Two sprung wheel arms of an indoor delivery robot swing on this part, which lies across the robot's 6 mm steel bottom plate. Measured from the robot's centre line, the arms sit at ±147 mm; each is 36 mm wide over its bush flanges, has 16 mm plain plastic bushes, and must turn freely with about 0.3 mm of end play. The common pivot axis lies 15 mm above the plate, which has 6.6 mm holes under the axis at ±40 and ±110 mm. Electronics leave 19 mm free behind the axis and 48 mm above the plate. At worst an arm puts 270 N in any direction and a tilting moment of 33 N m on its pivot. Floor spray can reach it. 2,000 are needed a year.

The axis height settles the section: a hexagon bar 30 mm across flats, laid on one flat, puts its centre 15 mm above the plate and can't roll. It is 34.6 mm across corners, so 17.3 mm lie behind the axis, within the 19 mm. It also stiffens the plate.

I saw bright C45 bar to 330.6 mm and turn a 15.97 mm journal on each end. The hexagon stops at ±129 mm, and its shoulders take the inner bush flanges. Each journal is 36.3 mm long, which leaves the 0.3 mm of play under a washer. An M8 thread, 18 mm deep in each end, holds that washer.

At the journal's root the moment is 33 + 0.27 × 18 = 37.9 N m. With a section modulus of 400 mm³ that gives 95 MPa, low for C45. Four M6 threads, 15 mm deep in the lower flat, take screws from under the plate. Blackening gives modest rust protection only while it holds oil, so the beam must be oiled after it. Floor spray washes the oil off in time, and the journals must then be oiled again, or rust will roughen them and wear the bushes.

The part in build123d (millimetres):

```python
"""Pivot beam. Hexagon bar along z, with a journal at each end. The flat toward -y lies on the bottom plate, and stiffens it."""

from build123d import *

PIVOT_Y, PIVOT_D, PIVOT_PLAY, BEAM_AF, BEAM_XS = -105, 16, 0.3, 30, (40, 110)
BLOCK_X = 147
BLOCK_W = 34
BUSH_FLANGE = 1
UP = (0, 0, 1)
FORE = (0, -1, 0)


def at(point, way=UP):
    """A place whose z points along way: for a screw, out of its head."""
    return Plane(point, z_dir=way).location


BEAM_HOLES = [(s * x, PIVOT_Y) for s in (1, -1) for x in BEAM_XS]


def turned(profile):
    """A solid of revolution about z, from (radius, height) points."""
    return Solid.revolve(Face(Wire.make_polygon([(r, 0, z) for r, z in profile])), 360, Axis.Z)


def blind(place, d, depth):
    """A tapped hole under place, with the tap drill's further depth and point."""
    core, deep = {5: 4.2, 6: 5, 8: 6.8}[d] / 2, depth + 4
    return place * turned([(0, 0), (d / 2, 0), (d / 2, -depth), (core, -depth), (core, -deep), (0, -deep - 0.6 * core)])


TAP_DEPTH = 15
PIVOT_FIT, BEAM_HALF, BEAM_END = PIVOT_D - 0.03, BLOCK_X - BLOCK_W / 2 - BUSH_FLANGE, BLOCK_X + BLOCK_W / 2 + BUSH_FLANGE + PIVOT_PLAY
PIVOT_TAP = 18

r = PIVOT_FIT / 2
with BuildPart() as beam:
    with BuildSketch():
        RegularPolygon(BEAM_AF / 2, 6, major_radius=False)
    extrude(amount=BEAM_HALF, both=True)
    add(turned([(0, -BEAM_END), (r - 1, -BEAM_END), (r, 1 - BEAM_END), (r, BEAM_END - 1), (r - 1, BEAM_END), (0, BEAM_END)]))
    add([blind(at((0, 0, s * BEAM_END), (0, 0, s)), 8, PIVOT_TAP) for s in (-1, 1)], mode=Mode.SUBTRACT)
    add([blind(at((0, -BEAM_AF / 2, x), FORE), 6, TAP_DEPTH) for x, _ in BEAM_HOLES], mode=Mode.SUBTRACT)

result = beam.part
```
